A tug pulls its cart with a raised steel pin. Under the cart, a jaw has to take that pull and also carry the hook that closes behind the pin.

Datum: the coupled pin's axis, y ahead; z = 0 is the underside of a 15 mm steel plate to which the jaw can be welded.
- The pin is 35 mm in diameter and reaches past z = 0. When coupled it should have 1 mm to the jaw.
- The tug's deck passes at z = -45; keep 10 mm clear of it.
- The hook is 20 mm thick, lies in the middle and swings upward on a 12 mm dowel at y = 43, z = -14. When shut it rests at z = 0, between y = 21 and 32.
- Pull on the jaw, or braking load on the hook at z = 0: 3.2 kN each, one at a time.
- Indoor use, 100 carts a year.

One block can be both jaw and hinge. I saw it from S355 flat bar, 60 mm wide, 40 mm long and 30 mm high. Its rear face stands at y = 18.5, 1 mm from the pin, and its underside stays 15 mm above the deck.

A 21 mm slot milled from the front makes a fork for the 20 mm hook and leaves a 10 mm wall toward the pin. That wall is the weak place: 3.2 kN in the middle of a 21 mm span gives 17 N m, or 34 MPa over its 30 mm height. The top of the same wall is the hook's rest.

The fork's legs are 19.5 mm thick. In braking the hook also presses on its rest with about 2 kN, so the dowel carries 3.8 kN over two shear faces, 17 MPa each. Its hole is reamed through both legs after welding, so they stay in line, and 0.03 mm under size, so the dowel presses in and needs no clip.

The model, in CadQuery:

```python
"""Tow socket. The jaw that takes the pull, welded under the socket plate at z = 0. Its fork carries the hook, which rests on its wall."""

import cadquery as cq

DECK_Z = 285
GAP = 1
PIN_D = 35
BEAM_Z = 265
SIDE_BEAM = (60, 80)
CROSS_Z = BEAM_Z + SIDE_BEAM[1]
SOCKET_PLATE = (136, 120, 15)
SOCKET_W = 60
CATCH_CLEAR = 15
JAW_Y, JAW_L, JAW_WALL, JAW_H = PIN_D / 2 + GAP, 40, 10, CROSS_Z - SOCKET_PLATE[2] - DECK_Z - CATCH_CLEAR
HOOK_T = 20
HOOK_PIVOT = (43, -29)
HOOK_PIN_D = 12
PRESS = 0.03

slot = cq.Workplane("XY", origin=(0, JAW_Y + JAW_WALL, -JAW_H)).box(
    HOOK_T + GAP, JAW_L - JAW_WALL, JAW_H, centered=(True, False, False)
)

socket = (
    cq.Workplane("XY", origin=(0, JAW_Y, -JAW_H))
    .box(SOCKET_W, JAW_L, JAW_H, centered=(True, False, False))
    .cut(slot)
    .copyWorkplane(cq.Workplane("YZ", origin=(SOCKET_W / 2, 0, 0)))
    .pushPoints([(HOOK_PIVOT[0], HOOK_PIVOT[1] + SOCKET_PLATE[2])])
    .hole(HOOK_PIN_D - PRESS, SOCKET_W)
)

result = socket
```
